One gear turns each half of a pool robot's brush, and also carries the brush's outer end. 40,000 a year. It runs in water with fine sand, at 135 rpm and 0.3 N m.

Along its axis, with zero at the inner edge of the track and outward positive, in mm: an internal ring of 86 teeth, module 1.5, 20°, drives it from z = -2.5 to 4.6, with the axes 54 apart. The wheel's web stands at 5.5 and keeps it from coming out. A plain bearing follows from -6.5 to -20.7; its bore is 16.2 at the outer end and tapers 0.75° a side toward the brush. The brush core begins at -21. Its bore is 15.4 at the mouth with the same taper, 60 deep. Two opposite keys run along it, starting 1.5 inside the mouth; at a depth of 14 they reach in to radius 6.5 and have widened from 2.9 at their start to 3.3. The core must sit firmly but come off for service.

With the axes 54 apart inside a ring of 64.5 pitch radius, the gear has a pitch radius of 10.5: 14 teeth. A tooth takes 0.3 / 0.0105 = 29 N; over 7.1 of width that is about 10 MPa, easy for acetal, which also runs wet without grease.

I mould gear, journal and plug as one piece, so no joint has to carry the torque between them. The journal is 16 at the gear and tapers 0.75° toward the brush. That taper lets it leave the cavity, keeps 0.15 of play all along the bearing, and wedges the last 14 into the core. The torque goes through two keyways, 3.5 wide at the tip, so the wedge only has to stop rattle.

A hole of 11.5 from the gear's face hollows the piece and leaves walls of 2.4 to 2.8, and 1.3 under the keyways, because a solid 16 bar would shrink unevenly and run out of round. The teeth are slightly thinner toward the brush, for draft.

The model, in FreeCAD:

```python
"""Brush gear. With its journal, and the keyed plug that turns the brush."""

import math
import FreeCAD as App
import Part
from FreeCAD import Vector

TRACK_Y = (150, 185)
MODULE = 1.5
BRUSH_TEETH = 14
GEAR_Y = (147.5, 154.6)
SEAT_DRAFT = 0.75  # of moulded axles and the bores that run on them
BRUSH_Y = (5, 129)
JOURNAL_D = 16


def slope(degrees):
    return math.tan(math.radians(degrees))


def less(depth):
    """What a moulded seat loses in radius over that depth."""
    return depth * slope(SEAT_DRAFT)


def polar(radius, degrees, z):
    return Vector(radius * math.cos(math.radians(degrees)), radius * math.sin(math.radians(degrees)), z)


def oblong(u, v, z):
    """A rectangle between two values on each of its axes."""
    corners = [(u[0], v[0]), (u[1], v[0]), (u[1], v[1]), (u[0], v[1]), (u[0], v[0])]
    return Part.makePolygon([Vector(x, y, z) for x, y in corners])


def about(middle, size):
    return middle - size / 2, middle + size / 2


def gear_wire(z, teeth, addendum=1.0, dedendum=1.25, backlash=0.15):
    """Involute teeth of 20 degrees, the first on +X."""
    pitch = MODULE * teeth / 2
    base, tip, root = pitch * math.cos(math.radians(20)), pitch + addendum * MODULE, pitch - dedendum * MODULE

    def involute(r):
        a = math.acos(min(base / r, 1))
        return math.tan(a) - a

    def half(r):
        return math.degrees((math.pi * MODULE / 2 - backlash) / (2 * pitch) + involute(pitch) - involute(r))

    def at(r, side, k):
        return polar(r, k * 360 / teeth + side * half(r), z)

    foot, edges = max(base, root), []
    middle = (foot + tip) / 2
    for k in range(teeth):
        if foot > root:
            edges.append(Part.LineSegment(at(root, -1, k), at(foot, -1, k)).toShape())
        edges.append(Part.Arc(at(foot, -1, k), at(middle, -1, k), at(tip, -1, k)).toShape())
        edges.append(Part.LineSegment(at(tip, -1, k), at(tip, 1, k)).toShape())
        edges.append(Part.Arc(at(tip, 1, k), at(middle, 1, k), at(foot, 1, k)).toShape())
        if foot > root:
            edges.append(Part.LineSegment(at(foot, 1, k), at(root, 1, k)).toShape())
        edges.append(Part.LineSegment(at(root, 1, k), at(root, -1, (k + 1) % teeth)).toShape())
    return Part.Wire(edges)


DOWN = Vector(0, 0, -1)
GEAR_Z = tuple(y - TRACK_Y[0] for y in GEAR_Y)


def journal(y):
    """The radius of the brush gear's journal at y."""
    return JOURNAL_D / 2 - less(GEAR_Y[0] - y)


end, plug, tip = BRUSH_Y[1] - 14 - TRACK_Y[0], BRUSH_Y[1] - TRACK_Y[0], journal(BRUSH_Y[1] - 13.2)

# the teeth are drafted
gear = Part.makeLoft([
    gear_wire(GEAR_Z[0], BRUSH_TEETH, 0.93, 1.32, 0.35),
    gear_wire(GEAR_Z[1], BRUSH_TEETH),
], True, True)
lead = Part.makeCone(tip - 0.6, tip, 0.8, Vector(0, 0, end))
shaft = Part.makeCone(tip, JOURNAL_D / 2, GEAR_Z[0] - end - 0.8, Vector(0, 0, end + 0.8))
gear = gear.multiFuse([shaft, lead]).removeSplitter()

depth = GEAR_Z[1] - end - 2.5
gear = gear.cut(Part.makeCone(11.5 / 2, 11.5 / 2 - depth * slope(1.5), depth, Vector(0, 0, GEAR_Z[1]), DOWN))

# keyways
inset = less(plug - 1 - end)
keyway = Part.makeLoft([
    oblong((6.2, 10), about(0, 3.5), end),
    oblong((6.2 + inset, 10 - inset), about(0, 3.5 - 2 * inset), plug - 1),
], True, True)
for angle in (0, 180):
    gear = gear.cut(keyway.rotated(Vector(0, 0, 0), Vector(0, 0, 1), angle))

result = gear
Part.show(result)
```
